A flat cover closes the gear room in a robot's wrist, and the joint needs a seal against water, wiping fluids and hydrogen peroxide vapour, with grease on the inside.

On the cover's plane, from its reference point, the cover reaches from x = -47 to 46 mm and y = ±40.5. It is round at the back and tapers to ±34.5 at the front. The room's mouth in the housing is an oval of 69 × 60 mm, centred at x = 2.3. Six M3 screws stand at (-38, ±15), (0, ±35) and (38, ±28). Each has a stop ring, 6 mm across and 1.3 mm thick, that sets the gap between the painted faces. Technicians reopen the cover for service. 200 a year, plus spares.

Small M3 screws and a thin cover can't press a solid rubber sheet evenly, so I use closed-cell FKM sponge. It yields easily, and FKM stands the vapour and the grease.

The sheet is 2 mm thick. Tightened down to the 1.3 mm stop rings it is squeezed by 0.7 / 2 = 35%, the same at every screw. Sponge takes a set in time, so a new gasket goes in whenever the cover has been opened, and the squeeze is 35% again.

The outside follows the cover, so no ledge is left to hold liquid. The opening is a rounded 68 × 59 mm with 29 mm corners, close to the housing's mouth, which makes the sealing band as wide as the faces allow.

Six holes of 6 mm hold the stop rings in place while the cover goes on. Beside the two middle screws the sheet narrows to 2.5 mm between hole and opening, and to 2.4 mm between hole and outer edge. The inner strip overhangs the housing's mouth by about 0.5 mm, so about 2 mm of it seals. The part is flat and cut in one stroke.

The model, in CadQuery:

```python
"""Wrist gasket."""

import cadquery as cq


def both_y(points):
    return [(x, side * y) for x, y in points for side in (1, -1)]


GASKET_SHEET = 2
HOUSING_NOSE = 36
WRIST_COVER_HALF, WRIST_COVER_BACK, WRIST_COVER_FRONT = 40.5, 47, 46
WRIST_COVER_SCREWS = both_y([(-38, 15), (0, 35), (38, 28)])
WRIST_COVER_THREAD = 3


def rounded(width, height, r):
    return cq.Sketch().rect(width, height).vertices().fillet(r)


def ring_seats(points, thread):
    """A gasket's holes, which hold the stop rings."""
    return cq.Workplane("XY").pushPoints(points).circle(thread).extrude(GASKET_SHEET)


def wrist_cover_outline():
    back = WRIST_COVER_HALF - WRIST_COVER_BACK
    return (
        cq.Workplane("XY")
        .moveTo(back, -WRIST_COVER_HALF)
        .threePointArc((-WRIST_COVER_BACK, 0), (back, WRIST_COVER_HALF))
        .lineTo(33, WRIST_COVER_HALF - 0.5)
        .lineTo(WRIST_COVER_FRONT, HOUSING_NOSE - 1.5)
        .lineTo(WRIST_COVER_FRONT, -(HOUSING_NOSE - 1.5))
        .lineTo(33, -(WRIST_COVER_HALF - 0.5))
        .close()
    )


opening = cq.Workplane("XY", origin=(2, 0, 0)).placeSketch(rounded(68, 59, 29)).extrude(GASKET_SHEET)

gasket = (
    wrist_cover_outline()
    .extrude(GASKET_SHEET)
    .cut(opening)
    .cut(ring_seats(WRIST_COVER_SCREWS, WRIST_COVER_THREAD))
)

result = gasket
```
